- Job: gives a pipe-handling beam a flat, central seat for the rotator that carries it.
- Below: a steel box beam, 200 mm wide with outside corners of radius 10 and a top wall 8 mm thick. An 80 mm opening in that wall is centred on the rotator's axis.
- Above: the rotator's carrier, with a flat face 279 mm across and a central pilot 75.9 mm in diameter and 5 mm deep.
- The carrier has eight M12 threads on a 224 mm circle, at 12 and 36 degrees either side of the beam's long axis, at both ends. Screws come up from inside the beam.
- Load: a tilting moment of up to 18.6 kNm along the beam, and 2.4 kNm of torque.
- A slewing bearing sits just above, so the seat must be flat.
- Outdoors, in rain and mud. 100 a year.

The seat has to be flat after it has become part of the beam. So this is a laser-cut S355 plate, welded on at 12 mm and then faced to 10. The pilot bore and screw holes are machined after that, since welding would pull them out of place.

It is 180 mm wide, which is exactly the flat between the beam's rounded corners, so its whole width rests on flat steel. That leaves no flat beside it for the fillet welds along its sides. They run onto the rounded corners, which fall 1.3 mm in the first 5 mm, and the welder has to fill that too. At 250 mm long it leaves 8.7 mm of plate beyond the outermost screw holes. The corners have a radius of 20.

The pilot bore is 76 H7 with a lead-in and centres the carrier. The eight holes are 13.5 mm, so they only clear the M12 screws. At 18.6 kNm the outermost screws see 18,600 × 0.11 / 0.081 = 25 kN each, with 0.081 m² as the sum of the eight squared distances.

CAD program (FreeCAD, mm):

```python
"""Centre plate."""

import math
import FreeCAD as App
import Part
from FreeCAD import Vector


def sin(degrees):
    return math.sin(math.radians(degrees))


def cos(degrees):
    return math.cos(math.radians(degrees))


def tan(degrees):
    return math.tan(math.radians(degrees))


def polar(r, degrees):
    return r * cos(degrees), r * sin(degrees)


LEAD_IN = 0.5


def seats(d, t, *places):
    """Fitted bores through a plate."""
    r = d / 2
    lead = 90  # included angle of a fit's lead-in
    depth = 2 * LEAD_IN / tan(lead / 2)
    bores = []
    for x, y in places:
        bore = Part.makeCylinder(r, t, Vector(x, y, 0))
        cone = Part.makeCone(r - LEAD_IN, r + LEAD_IN, depth, Vector(x, y, t - depth))
        bores.append(bore.fuse(cone))
    return bores


def holes(d, t, *places):
    """Drilled holes through a plate."""
    return [Part.makeCylinder(d / 2, t, Vector(x, y, 0)) for x, y in places]


CENTRE_PLATE = (250, 180, 10)
CENTRE_PLATE_R = 20
CARRIER_Z = CENTRE_PLATE[2]
BEAM_SCREWS = [polar(112, a + turn) for a in (-36, -12, 12, 36) for turn in (0, 180)]
CARRIER_PILOT_D = 76
CENTRE_PLATE_BORES = seats(CARRIER_PILOT_D, CARRIER_Z, (0, 0)) + holes(13.5, CARRIER_Z, *BEAM_SCREWS)

length, width, t = CENTRE_PLATE

plate = Part.makeBox(length, width, t, Vector(-length / 2, -width / 2, 0))
corners = [e for e in plate.Edges if e.BoundBox.ZLength > t / 2]
plate = plate.makeFillet(CENTRE_PLATE_R, corners)
for bore in CENTRE_PLATE_BORES:
    plate = plate.cut(bore)

result = plate.removeSplitter()
Part.show(result)
```
